Holder for the battery in a small robot's torso. Origin on the waist axis at the waist drive's face; y back, z up, in mm.

- Pack: 65.4 wide, 43.8 deep, 81 high, 0.47 kg, upright edges rounded 11, the edges round its foot and top 1. It slides in from behind to y 0.5, with its foot at z 57, and onto a plug 15.5 x 8.2 at z 133.
- Frame: side plates with inner faces at x ±36 and rear faces at y 30; M2.5 threads there at x ±38.5, z 64 and 126. A deck lies above z 140.
- Power board: its back at y −3; 2.2 x 6.5 tapping screws at x ±31.5, z 86.5 and 122.5. Cells and board must be walled off from each other.
- The hatch's 7.4 mm post ends at y 30, z 142.5.
- A fall caught by the safety line loads the pack with 21 N.
- 800 a year.

Users push the pack in blind, so the tray is a box open to the rear that guides it onto its plug, with 0.6 mm of play at each side. PC-ABS insulates, and one moulding can carry the power board too.

The front wall is 2.2 mm thick and keeps cells and board apart; it is open only for the plug and the board's screws. The board's four posts run through this wall and 2.2 mm into the bay, where the pack's rounded edges leave room. That makes them 5.5 mm long, enough for the screws' 4.9 mm of bite.

The side walls are 1.6 to 1.9 mm after draft and fit between the frame plates. Ears 2 mm thick lie on the plates' rear faces, and the mould parts just behind them. Each side has a 17 × 46 mm window, formed by a slide. The roof stops at y 26, so it clears the hatch's post.

The model, in build123d:

```python
"""Battery tray."""

import math
from types import SimpleNamespace
from build123d import *

DRAFT = 0.6  # of the box's walls, inside and outside


def rise(angle, run=1.0):
    return run * math.tan(math.radians(angle))


X, Y, Z = Vector(1, 0, 0), Vector(0, 1, 0), Vector(0, 0, 1)
PLANES = {"x": (Plane.YZ, X), "y": (Plane.XZ, Y), "z": (Plane.XY, Z)}


def facing(point, way):
    """A place whose z points that way."""
    return Plane(Vector(point), z_dir=Vector(way)).location


def cornered(*corners):
    """A polygon of (u, v) corners; a third number rounds that corner."""
    clockwise = sum((b[0] - a[0]) * (b[1] + a[1]) for a, b in zip(corners, corners[1:] + corners[:1])) > 0
    face = Face(Wire.make_polygon([Vector(c[0], c[1]) for c in corners[::-1 if clockwise else 1]]))
    for u, v, radius in (c for c in corners if len(c) > 2):
        face = face.fillet_2d(radius, [face.vertices().sort_by_distance((u, v, 0))[0]])
    return face


def patch(u0, u1, v0, v1, radius=0.0):
    return cornered(*[(u, v, radius) if radius else (u, v) for u, v in ((u0, v0), (u1, v0), (u1, v1), (u0, v1))])


def prism(face, axis, a, b):
    """The face drawn out from a to b: along "x" it is given in (y, z), along "y" in (x, z), along "z" in (x, y)."""
    plane, way = PLANES[axis]
    return Solid.extrude(Pos(way * a) * (plane * face.face()), way * (b - a))


SIDE_X, SIDE_Y = (36, 41), (-18, 30)
DECK_Z = (140, 145)
SIDE_MID = sum(SIDE_X) / 2
TRAY_Z = (64, 126)
tray_seats = lambda s: [facing((s * SIDE_MID, SIDE_Y[1], z), Y) for z in TRAY_Z]
ROOM = 0.3
SKIN_DRAFT = 2.5
FAR, DEEP = 400, 60
ALL = (-FAR, FAR)
FRONT = -1
POST_D = 5.4
PILOT_HOLE = 1.75
WIDE = {2: 2.4, 2.2: 2.7, 2.5: 2.9}  # clearance holes in plastics, ISO 273 medium
SHORT_SCREW = 6.5
POST_SEAT = 2
CORNER = 0.9  # the radius in a corner between walls


def peg(at, d, z0, z1, angle=0.0):
    """Along at's z, and d across at z0; it widens by the angle toward z1."""
    base, length = Plane((0, 0, z0), z_dir=Z * (z1 - z0)), abs(z1 - z0)
    return at * (Solid.make_cone(d / 2, d / 2 + rise(angle, length), length, base) if angle else Solid.make_cylinder(d / 2, length, base))


def tapered(face, axis, a, b, angle=DRAFT):
    """A prism that has the face's size at a, and widens by the angle toward b."""
    solid, way = prism(face, axis, a, b), PLANES[axis][1]
    return solid.draft([f for f in solid.faces() if abs(f.normal_at().dot(way)) < 0.5], Plane(way * a, z_dir=way * (a - b)), angle)


def block(x, y, z):
    return Solid.make_box(x[1] - x[0], y[1] - y[0], z[1] - z[0], Plane((x[0], y[0], z[0])))


def beyond(side, y):
    """All that lies past the rim of a front or back shell."""
    return block(ALL, sorted((y, -side * FAR)), ALL)


def skin(pull, outside, room, parted, posts=(), pins=(), cuts=(), openings=(), slides=()):
    """A shell as its mould sees it. The cavity leaves along the pull and forms the outside, with its cuts. The core stands on what is parted off,
    and forms the room with its posts and pins, and the openings that face it. Each slide is the steel that it takes up, and its way out."""
    with BuildPart() as shape:
        add(outside, clean=False)
        add(parted, clean=False, mode=Mode.SUBTRACT)
        if cuts:
            add(cuts, clean=False, mode=Mode.SUBTRACT)
    with BuildPart() as core:
        add(room, clean=False)
        if posts:
            add(posts, clean=False, mode=Mode.SUBTRACT)
        if pins:
            add(pins, clean=False)
    return SimpleNamespace(pull=pull, outside=shape.part, room=core.part, parted=parted, openings=list(openings), slides=list(slides))


CELL_D = 21.6
CELL_L = 71
PACK_WRAP = 0.3
PACK_Y = 0.5
PACK_Z = 57
PACK_HEAD = 10
PACK_PLAY = 0.6
PACK_X, PACK_BACK, PACK_TOP = 1.5 * CELL_D + PACK_WRAP, PACK_Y + 2 * (CELL_D + PACK_WRAP), PACK_Z + CELL_L + PACK_HEAD
XT60 = (15.5, 8.2)
XT60_Z = 133
TRAY_WALL = 2.2
POWER_BOARD = SimpleNamespace(size=(70, 68), pitch=(63, 36), at=Plane.XZ.location * Pos(0, 104.5, 3))


def board_spots(board):
    return sorted({(sx * board.pitch[0] / 2, sy * board.pitch[1] / 2) for sx in (-1, 1) for sy in (-1, 1)})


def board_places(board, z=0.0):
    return [board.at * Pos(x, y, z) for x, y in board_spots(board)]


def tray_skin():
    """Its closed front wall stands between the cells and the power board. The mould parts behind its ears, and slides form the windows in its sides."""
    inner, front, seam = PACK_X + PACK_PLAY, PACK_Y - 0.2, SIDE_Y[1] + POST_SEAT
    outline, seats = patch(-inner - TRAY_WALL, inner + TRAY_WALL, PACK_Z - TRAY_WALL, DECK_Z[0] - 0.1, 2), tray_seats(1) + tray_seats(-1)
    box, rear = (tapered(outline, "y", seam, y, -DRAFT) for y in (front - TRAY_WALL, PACK_BACK + 1))
    ears = [prism(patch(*sorted((x / 2, x + math.copysign(3.5, x))), z - 4, z + 4), "y", SIDE_Y[1], seam) for x, _, z in (at.position for at in seats)]
    posts = [peg(at, POST_D, 0, at.position.Y - front - TRAY_WALL) for at in board_places(POWER_BOARD)]  # in the corners beside the cells
    bay = tapered(patch(-inner, inner, PACK_Z, PACK_TOP + ROOM, CORNER + 0.2), "y", front, DEEP)
    room = [bay.fillet(CORNER, bay.faces().sort_by(Axis.Y)[0].edges()),
            tapered(patch(2 - inner, inner - 2, PACK_TOP, DECK_Z[0] + 1), "y", SIDE_Y[1] - 4, PACK_BACK + 2, SKIN_DRAFT)]  # the roof ends short of the hatch's post
    windows = [prism(patch(10, 27, 72, 118, 4), "x", *sorted((s * inner / 2, s * DEEP))) for s in (-1, 1)]
    plug = prism(patch(-XT60[0] / 2 - 1, XT60[0] / 2 + 1, XT60_Z - XT60[1] / 2 - 1, XT60_Z + XT60[1] / 2 + ROOM), "y", -DEEP, front + 1)
    holes = [*(peg(at, PILOT_HOLE, 1, -SHORT_SCREW) for at in board_places(POWER_BOARD)), *(peg(at, WIDE[2.5], -1, POST_SEAT + 1) for at in seats)]
    return skin(-Y, [box, rear, *ears, *posts], room, beyond(FRONT, seam) - rear, posts, cuts=[plug, *holes, *windows], slides=[([window], s * X) for window, s in zip(windows, (-1, 1))])


shell = tray_skin()

with BuildPart() as piece:
    add(shell.outside, clean=False)
    for steel in (shell.room, *shell.openings):
        add(steel, clean=False, mode=Mode.SUBTRACT)

result = piece.part
```
